- Joins the top of a landing leg to the end of a horizontal rail on a spraying drone. A second piece closes round the leg from the outer side.
- Datum: the upper end of the leg's axis.
- Leg: tube of 35 mm, leaning 12.6° inward within a plane that itself leans 19° toward the aircraft's middle. It has a cross hole for M5, 38 mm below the datum.
- Rail: 25 × 39 mm, with an upright end face 22.5 mm from the datum toward the middle. Its centre lies 22 mm above the datum and 0.6 mm outboard.
- The rail's end has four M5 threads, 8 mm either side of its centre, 7 mm above and 10 mm below.
- A beam passes 44 mm above the datum.
- Loads: up to 970 N hanging at 2 g; up to 31 N m twisting the rail in a hard landing.
- Fertiliser, mud, daily rinsing.
- 4,000 a year, and as many mirrored.

Two tubes meet here at compound angles, and the twist of 31 N m must not work the joint loose. I make a half clamp for the leg with a hollow head whose end wall is tilted 19°, so that it lies flat on the rail's end.

Four M5 screws go through this 3.5 mm wall from inside the head, while the other half is still off. Tightened to 4.5 N m, each pulls about 4.5 kN. At 11.7 mm from their middle and a friction of 0.2 they hold 4 × 4,500 × 0.2 × 0.0117 = 42 N m.

The clamp grips 60 mm of leg, and a shoulder stops the leg's end. One bolt passes through the leg on a raised boss, and two more draw the flanges together lower down. Each half stays 0.3 mm off the middle plane so that it clamps.

Forging in 6061-T6 gives this shape with 3° draft on the outline; only the holes are drilled. It is anodised.

CAD program (FreeCAD, mm):

```python
"""Leg socket back. The origin is the upper end of the leg's axis. The part lies on the legs' plane, z = 0: y runs up this plane, 19 degrees off the vertical, x points inboard and z toward the aircraft's middle."""

import math
import FreeCAD as App
import Part
from FreeCAD import Vector

ARM_Z = 700  # arm axes above the floor
CLEAR = {3: 3.4, 4: 4.5, 5: 5.5, 6: 6.6, 8: 8.4}
BEAM_H = 76
SIDE_X = 217.5
PAD_GAP = 3
LEG_D = 35
LEG_L = 647
LEG_SPLAY, LEG_RAKE = 12.6, 19  # the rake keeps the legs 34 clear of the lower rotors' tips
FOOT_X = 358
GUARD_T = 3
GAP = 0.3  # of each half of a clamp from the middle plane
SOCKET_BOLT = -38
SOCKET_EARS = ((-26.5, -52), (26.5, -52))
SOCKET_DEPTH, RAIL_H = 22.5, 39
RAIL_PORT_X = 8
RAIL_PORT_Z = (-10, 7)
SIDES = (-1, 1)


def slope(angle):
    return math.tan(math.radians(angle))


def polar(r, angle):
    return r * math.cos(math.radians(angle)), r * math.sin(math.radians(angle))


def corners(points):
    """Each corner of a polygon between its neighbours."""
    return zip([points[-1], *points], points, [*points[1:], points[0]])


def inset(points, by):
    """The corners of a clockwise polygon whose sides are moved inward."""
    moved = []
    for a, b, c in corners(points):
        m, n = (Vector(q.y - p.y, p.x - q.x, 0).normalize() for p, q in ((a, b), (b, c)))
        moved.append(b + (m + n) * (by / (1 + m.dot(n))))
    return moved


def outline(points, r, z, by=0):
    """A clockwise polygon with rounded corners at height z, its sides moved inward."""
    arcs = []
    for a, b, c in corners(inset(points, by)):
        u, v = (a - b).normalize(), (c - b).normalize()
        radius = r - by if u.cross(v).z > 0 else r + by  # inner corners grow
        half = u.getAngle(v) / 2
        middle = (u + v).normalize() * (radius / math.sin(half) - radius)
        reach = radius / math.tan(half)
        arcs.append([b + step + Vector(0, 0, z) for step in (u * reach, middle, v * reach)])
    edges = []
    for arc, following in zip(arcs, [*arcs[1:], arcs[0]]):
        edges.append(Part.Arc(*arc).toShape())
        edges.append(Part.LineSegment(arc[2], following[0]).toShape())
    return Part.Wire(edges)


def pad(points, r, z0, z1, draft):
    """A rounded polygon raised from z0 to z1; draft narrows it toward z1."""
    return Part.makeLoft([outline(points, r, z0), outline(points, r, z1, (z1 - z0) * slope(draft))], True, True)


BEAM_BOTTOM = ARM_Z - BEAM_H / 2
SKID_Z = LEG_D / 2 + GUARD_T
LEG_UP, LEG_INWARD = polar(LEG_L, LEG_SPLAY)
LEG_TOP = Vector(FOOT_X - LEG_INWARD, 0, SKID_Z + LEG_UP * math.cos(math.radians(LEG_RAKE)))  # x and z only
RAIL_Z = BEAM_BOTTOM - PAD_GAP - RAIL_H / 2
RAIL_PORTS = [(s * RAIL_PORT_X, z) for s in SIDES for z in RAIL_PORT_Z]


def on_leg(along, across=0, z=0):
    return App.Rotation(Vector(0, 0, 1), LEG_SPLAY).multVec(Vector(across, along, z))


LEG_BOSS = 21.5
SOCKET_PORTS = [(SIDE_X + x - LEG_TOP.x, RAIL_Z + z - LEG_TOP.z) for x, z in RAIL_PORTS]
SOCKET_WALL, SOCKET_FLANGE = 3.5, 5
RAIL_SEAT = App.Rotation(Vector(1, 0, 0), -LEG_RAKE)
DOWN = Vector(0, 0, -1)

# place, direction and depth of each hole
LEG_CAP_HOLES = [(on_leg(v, u, z), DOWN, 6) for u, v, z in ((0, SOCKET_BOLT, LEG_BOSS), *[(*ear, SOCKET_FLANGE) for ear in SOCKET_EARS])]
LEG_SOCKET_HOLES = [*[(RAIL_SEAT.multVec(Vector(x, y, SOCKET_DEPTH)), RAIL_SEAT.multVec(DOWN), SOCKET_WALL + 0.5) for x, y in SOCKET_PORTS], *LEG_CAP_HOLES]


def socket_head(wall):
    """The head, bevelled for the rail's end, or with a wall the room in it."""
    top, deep = [Vector(-28, 42, 0), Vector(20, 42, 0)], SOCKET_DEPTH - wall
    if wall:
        head = pad(inset([*top, on_leg(0, 25), on_leg(0, -22)], wall - 0.5), 2.5, GAP, deep, 3)
    else:
        head = pad([*top, on_leg(-20, 26), on_leg(-20, -24)], 5, GAP, deep, 3)
    above = Part.makeBox(200, 200, 100, Vector(-100, -100, deep))
    above.rotate(Vector(0, 0, 0), Vector(1, 0, 0), -LEG_RAKE)
    return head.cut(above)


def leg_socket_forging():
    shape = [on_leg(*p) for p in ((-12, 22.5), (-40, 22.5), (-46, 32.5), (-60, 32.5), (-60, -32.5), (-46, -32.5), (-40, -22.5), (-12, -22.5))]
    axis = on_leg(1)
    flange = Part.makeBox(400, 400, SOCKET_FLANGE, Vector(-200, -200, 0))
    sleeve = Part.makeCylinder(LEG_D / 2 + SOCKET_WALL, 70, on_leg(-70), axis)
    socket = flange.fuse(sleeve).common(pad(shape, 3, GAP, 25, 3))

    z = LEG_D / 2 + 1
    boss = Part.makeCone(12.5 / 2, 12.5 / 2 - (LEG_BOSS - z) * slope(6), LEG_BOSS - z, on_leg(SOCKET_BOLT, 0, z))
    socket = socket.fuse(boss).fuse(socket_head(0)).removeSplitter()
    socket = socket.cut(socket_head(SOCKET_WALL))

    socket = socket.cut(Part.makeCylinder(LEG_D / 2, 70, on_leg(-70), axis))
    socket = socket.cut(Part.makeCone(LEG_D / 2, 0, 1, Vector(0, 0, 0), axis))  # the leg's end stops here
    return socket.removeSplitter()


def make_leg_socket_front():
    socket = leg_socket_forging()
    for at, along, depth in LEG_SOCKET_HOLES:
        socket = socket.cut(Part.makeCylinder(CLEAR[5] / 2, depth, at, along))
    return socket.removeSplitter()


half = make_leg_socket_front()

result = half.mirror(Vector(0, 0, 0), Vector(1, 0, 0))
Part.show(result)
```
